Inside a printer's column, this part carries the print head up and down 120 mm. With the head down, counting x from the column's middle, heights from its seat and depth forward from the mounting plane of four ball bush units, it joins those units (x ±160, heights 125 and 364, M8 threads at 54 × 50 mm), two lugs on the same plane (M8 at x ±22, heights 199.5 and 387.5) and, through spacers, the head's beam (M8 in a 10 mm web, its back 30 mm forward, at x ±135, heights 182 and 258). Room ends at x ±202, height 402 and 17.3 mm forward; the cover's slots, where fingers may reach in, end at height 63; the head's 450 N act at most 264 mm forward, the cylinder lifts 42 mm behind the plane, and 60 are made a year.

Bushes, lugs and beam all meet on this part, so it is one flat plate, 396 × 310 × 16 mm. Both faces are milled flat, because the four bush units must line up on their shafts.

The bush rows stand 239 mm apart. Head and cylinder pull up to 306 mm out of line, so in a steady lift each row takes up to 450 × 306 / 239 = 576 N, shared by two units.

In 6061 the plate weighs 5.2 kg; steel would add 10 kg to a head that comes down at every print.

At 16 mm it passes 1.3 mm behind the nearest part in front, so the 20 screws for bushes and lugs are sunk 9 mm, which hides their 8 mm heads. The four beam bolts are sunk 10 mm from behind; an M8 × 30 then fills the whole 10 mm web with thread.

The foot stops at height 90, 27 mm above the slots' ends, so it does not shear a finger there. The plate is anodised black.

The part in FreeCAD (millimetres):

```python
"""Lift slide: x runs from the column's middle, z up from its seat. The bush units' mounting plane is y = 62, and forward is -y."""

import FreeCAD as App
import Part
from FreeCAD import Vector


def grid(w, h, u=0, v=0):
    return [(u + i * w / 2, v + j * h / 2) for i in BOTH for j in BOTH]


BACK = Vector(0, 1, 0)
BOTH = (-1, 1)
CLEAR = {3: 3.4, 4: 4.5, 5: 5.5, 6: 6.6, 8: 9, 10: 11, 16: 17.5}
CAP_HEAD = {3: (5.5, 2.5), 4: (7, 3), 5: (8.5, 4), 6: (10, 5), 8: (13, 6), 10: (16, 8)}  # ISO 4762: head, key
PRINT_X = -278  # middle of column, table and squeegee stroke
SEAT_Z = 910
SLOT_X = 135
LIFT_SHAFT_Y = 88
LIFT_SHAFTS = [(s * 160, LIFT_SHAFT_Y) for s in BOTH]
SLIDE_HALF, SLIDE_Y0, SLIDE_Y1, SLIDE_Z0, SLIDE_Z1 = 198, 46, 62, 90, 400  # its foot stops 27 short of the slots' lower ends
BUSH_UNITS, BUSH_HOLES = [(x, z) for x, _ in LIFT_SHAFTS for z in (125, 364)], (54, 50)  # SC25UU
LIFT_ROD_TOP = 187
LIFT_LUG_T = 25
LIFT_LUG_SCREWS = 44
SLIDE_SEAT = SLIDE_Y0 + 9
BEAM_BOLT_SEAT = SLIDE_Y0 + 6
STOP_LUG_Z = SLIDE_Z1 - LIFT_LUG_T
BEAM_X = -300
BEAM_Z = 1142
BEAM_BOLT_ZS = (-50, 26)
BEAM_BOLTS = [(PRINT_X - BEAM_X + s * SLOT_X, z) for s in BOTH for z in BEAM_BOLT_ZS]


def drill(shape, a, b, d, centres):
    """Drills holes along Y from a to b at the centres (x, z)."""
    return shape.cut([Part.makeCylinder(d / 2, abs(b - a), Vector(x, min(a, b), z), BACK) for x, z in centres])


def counterbore(shape, mouth, seat, far, m, centres):
    shape = drill(shape, mouth, far, CLEAR[m], centres)
    return drill(shape, mouth, seat, CAP_HEAD[m][0] + 1, centres)


slide = Part.makeBox(2 * SLIDE_HALF, SLIDE_Y1 - SLIDE_Y0, SLIDE_Z1 - SLIDE_Z0, Vector(-SLIDE_HALF, SLIDE_Y0, SLIDE_Z0))
corners = [e for e in slide.Edges if abs(e.Vertexes[0].Y - e.Vertexes[1].Y) > 1]
slide = slide.makeFillet(5, corners)

lugs = [(s * LIFT_LUG_SCREWS / 2, z + LIFT_LUG_T / 2) for s in BOTH for z in (LIFT_ROD_TOP, STOP_LUG_Z)]
slide = counterbore(slide, SLIDE_Y0, SLIDE_SEAT, SLIDE_Y1, 8, lugs + [c for unit in BUSH_UNITS for c in grid(*BUSH_HOLES, *unit)])
slide = counterbore(slide, SLIDE_Y1, BEAM_BOLT_SEAT, SLIDE_Y0, 8, [(x + BEAM_X - PRINT_X, z + BEAM_Z - SEAT_Z) for x, z in BEAM_BOLTS])

result = slide
Part.show(result)
```
